Needed: 60 crucibles a year for a cell that evaporates gallium, indium or aluminium at 1e-10 mbar, tilted up to 40 degrees from vertical.

- Holds at least 180 cc, and 0.9 kg of indium (140 cc hot) without spilling when tilted. Take the load as 10 N.
- Melt up to 1,400 °C; outgassed empty at 1,600 °C, when the mouth may radiate 1.5 kW at most.
- Hangs from a flat ring of 66 mm bore inside a 77 mm tube, and is lifted out by its rim. Depths below count from that ring's face.
- Leans on a guide ring of 55 mm bore at 3.5 to 4.5 mm. Rings from 26 mm down have bores of 52 mm or more.
- Its foot enters a cup: 50 mm mouth at 104.6 mm, 45 mm bore from 110 to 116 mm, then a 45 degree cone to a 31 mm floor at 123 mm. It should not rest on the cup's floor.
- A thermocouple's tip stands at 120.8 mm.

Pyrolytic boron nitride is hardly attacked by these melts and stands 1,600 °C. It is deposited from vapour on a mandrel, so the wall is an even 0.9 mm and the shape must slide off: 43 mm outside at the floor, 54 mm at the mouth, with rounded corners.

The mouth is 52.2 mm inside. As a black body it radiates 5.67e-8 × 1,873⁴ × 0.00214 = 1,490 W, so the volume comes from depth. At 120 mm deep it holds about 205 cc. Tilted 40 degrees it loses π × 26.1² × (52.2 × tan 40°) / 2 = 47 cc, and the 158 cc left exceeds the indium's 140.

A 72 mm lip bears 3 mm wide on the ring. Even with the load at its edge, the root sees 10 × 9 / (170 × 0.9² / 6) = 4 MPa.

The wall passes the guide ring with about 0.7 mm to spare. The 8 mm radius at the foot clears the cup's cone; a square corner would strike it. The floor hangs 3 mm above the cup's.

The part in CadQuery (millimetres):

```python
"""Crucible. z runs up from the underside of its floor; the ring's face, from which the brief counts depths, is at z = 120."""

import cadquery as cq

CRUCIBLE_L, CRUCIBLE_WALL, MOUTH_D, BOTTOM_D, BOTTOM_R, LIP_D, LIP_R = 120, 0.9, 54, 43, 8, 72, 1.5

w = CRUCIBLE_WALL
outside = [(0, 0), (BOTTOM_D / 2, 0), (MOUTH_D / 2, CRUCIBLE_L), (LIP_D / 2, CRUCIBLE_L)]
inside = [(0, w), (BOTTOM_D / 2 - w, w), (MOUTH_D / 2 - w, CRUCIBLE_L + w), (LIP_D / 2, CRUCIBLE_L + w)]

wall = cq.Sketch().polygon(outside + inside[::-1] + outside[:1])
for corner, r in zip(outside[1:3] + inside[1:3], (BOTTOM_R, LIP_R, BOTTOM_R - w, LIP_R + w)):
    wall = wall.reset().vertices(cq.selectors.NearestToPointSelector((*corner, 0))).fillet(r)

crucible = cq.Workplane("XZ").placeSketch(wall.reset()).revolve(360, (0, 0, 0), (0, 1, 0))

result = crucible
```
